This link joins a crawler's body to one side of a track and swings as the track moves outward. Distances across are from the leg's centre plane.

- Pivot centres: 76 mm apart.
- Body face at the root: 21 mm out. Face at the track end: 29.4 mm out.
- Each pivot is a 5 mm shoulder screw in a 5 x 7 x 5 dry bush. Its head, 9 mm across and 4 mm high, must not stand proud, because leads run past.
- Worst load: 190 N along the link.
- A 5 mm lead is tied along it with 1.8 mm cable ties, on either face.
- One link in each robot carries two 3 x 3 mm magnets at its root, on the body side, 4.8 mm along the link and 3.4 mm either side of the pivot.
- Wet, gritty pipe; 240 a year, all alike.

The two faces differ by 8.4 mm, so the link steps outward by that much between 6 and 40 mm from its root. I mill it from 6061-T6 and anodise it. The eyes are 5.8 mm thick, to hold a 5 mm bush. The bar between them is 11 mm wide, and beside each eye it is cut back, so a 4 mm head sits in a 5.2 mm recess.

Two slots, 14.5 x 7 mm, take out weight and leave walls of about 2 x 11.5 mm on each side. The bar runs about 5 mm off the line of force, which adds 190 x 5 / 9 = 106 N to one wall's 95 N. That makes 201 / 23 = 9 MPa, far below yield.

Pairs of 2.5 mm holes take the ties on either face. Every link gets the magnet holes, so there is only one part to stock.

The model, in FreeCAD:

```python
"""Front link.

The root's pivot is the z axis, and x runs toward the track end. z = 0 is the link's inner face at the root:
21.1 mm from the leg's centre plane, which leaves 0.1 mm of play beside the body.
"""

import FreeCAD as App
import Part
from FreeCAD import Vector
from math import atan2, degrees

LEAD_IN = 0.3
PLAY = 0.1
LINK = 76
LINK_DEPTH, LINK_WIDTH, EYE_WIDTH, DOG_LEG, HEAD_ROOM = 11.5, 11, 5.8, 8.4, 5.5
KNEE = (6, 40)
SLOT_PLACES, SLOT_LENGTH, SLOT_WIDTH = (17, 61), 14.5, 7
TIE_HOLE_PLACES, TIE_HOLE_PITCH, TIE_HOLE_D = (27.5, 50.5), 5.5, 2.5
LINK_MAGNETS, LINK_MAGNET = [(4.8, 3.4), (4.8, -3.4)], 3
PX = Vector(1, 0, 0)
PY = Vector(0, 1, 0)


def section(y, *corners):
    """An outline in the XZ plane, as (x, z), moved to y."""
    points = [Vector(x, y, z) for x, z in corners]
    return Part.Face(Part.makePolygon(points + points[:1]))


def slot(pitch, width, height):
    """A slot along x, centred on the z axis, from z = 0 up; pitch is between its ends' centres."""
    a, r = pitch / 2, width / 2
    edges = [
        Part.LineSegment(Vector(-a, -r, 0), Vector(a, -r, 0)).toShape(),
        Part.Arc(Vector(a, -r, 0), Vector(a + r, 0, 0), Vector(a, r, 0)).toShape(),
        Part.LineSegment(Vector(a, r, 0), Vector(-a, r, 0)).toShape(),
        Part.Arc(Vector(-a, r, 0), Vector(-a - r, 0, 0), Vector(-a, -r, 0)).toShape(),
    ]
    return Part.Face(Part.Wire(edges)).extrude(Vector(0, 0, height))


def bore(d, depth):
    return Part.makeCylinder(d / 2, depth, Vector(0, 0, -depth))


def sunk(d, mouth):
    """A 90 degree countersink or lead-in from mouth down to d."""
    depth = (mouth - d) / 2
    return Part.makeCone(d / 2, mouth / 2, depth, Vector(0, 0, -depth))


def seat(d, depth):
    return bore(d, depth).fuse(sunk(d, d + 2 * LEAD_IN))


def drilled(d, depth):
    """A blind hole that goes up from z = 0, with the drill's point."""
    return Part.makeCylinder(d / 2, depth).fuse(Part.makeCone(d / 2, 0, 0.3 * d, Vector(0, 0, depth)))


def link_outline(height):
    return slot(LINK, LINK_DEPTH, height).translated(Vector(LINK / 2, 0, 0))


def crank(x):
    """How far the front link has stepped outward at x."""
    return DOG_LEG * min(max((x - KNEE[0]) / (KNEE[1] - KNEE[0]), 0), 1)


def make_front_link():
    end, slope = LINK_DEPTH, degrees(atan2(DOG_LEG, KNEE[1] - KNEE[0]))
    profile = section(-LINK_DEPTH, (-end, 0), (KNEE[0] + 1, 0), (KNEE[1], DOG_LEG), (LINK + end, DOG_LEG), (LINK + end, DOG_LEG + LINK_WIDTH), (KNEE[1], DOG_LEG + LINK_WIDTH), (KNEE[0] - 2, LINK_WIDTH), (-end, LINK_WIDTH))
    link = profile.extrude(Vector(0, 2 * LINK_DEPTH, 0))
    link = link.makeFillet(30, [e for e in link.Edges if abs(e.CenterOfMass.x - KNEE[1]) < 1e-3])
    link = link.common(link_outline(DOG_LEG + LINK_WIDTH))

    for x, z in [(HEAD_ROOM - 12, EYE_WIDTH), (LINK - HEAD_ROOM, DOG_LEG + EYE_WIDTH)]:  # room for the screws' heads
        link = link.cut(Part.makeBox(12, 2 * LINK_DEPTH, LINK_WIDTH, Vector(x, -LINK_DEPTH, z)))
    for x, z in [(0, EYE_WIDTH), (LINK, DOG_LEG + EYE_WIDTH)]:
        link = link.cut(seat(7, EYE_WIDTH).translated(Vector(x, 0, z)))
    for x, y in LINK_MAGNETS:  # for the link sensor's magnets
        link = link.cut(drilled(LINK_MAGNET + PLAY, LINK_MAGNET + 0.2).translated(Vector(x, y, 0)))

    # slots that take out weight, and holes for the leads' ties
    for x in SLOT_PLACES:
        cutter = slot(SLOT_LENGTH - SLOT_WIDTH, SLOT_WIDTH, 2 * LINK_DEPTH)
        turn = App.Rotation(PY, -slope if x < KNEE[1] else 0) * App.Rotation(PX, 90)
        place = App.Placement(Vector(x, LINK_DEPTH, crank(x) + LINK_WIDTH / 2), turn)
        link = link.cut(cutter.transformed(place.toMatrix()))
    for x in TIE_HOLE_PLACES:
        for side in (1, -1):
            z = crank(x) + (LINK_WIDTH + side * TIE_HOLE_PITCH) / 2
            link = link.cut(Part.makeCylinder(TIE_HOLE_D / 2, 2 * LINK_DEPTH, Vector(x, -LINK_DEPTH, z), PY))
    return link.removeSplitter()


result = make_front_link()
Part.show(result)
```
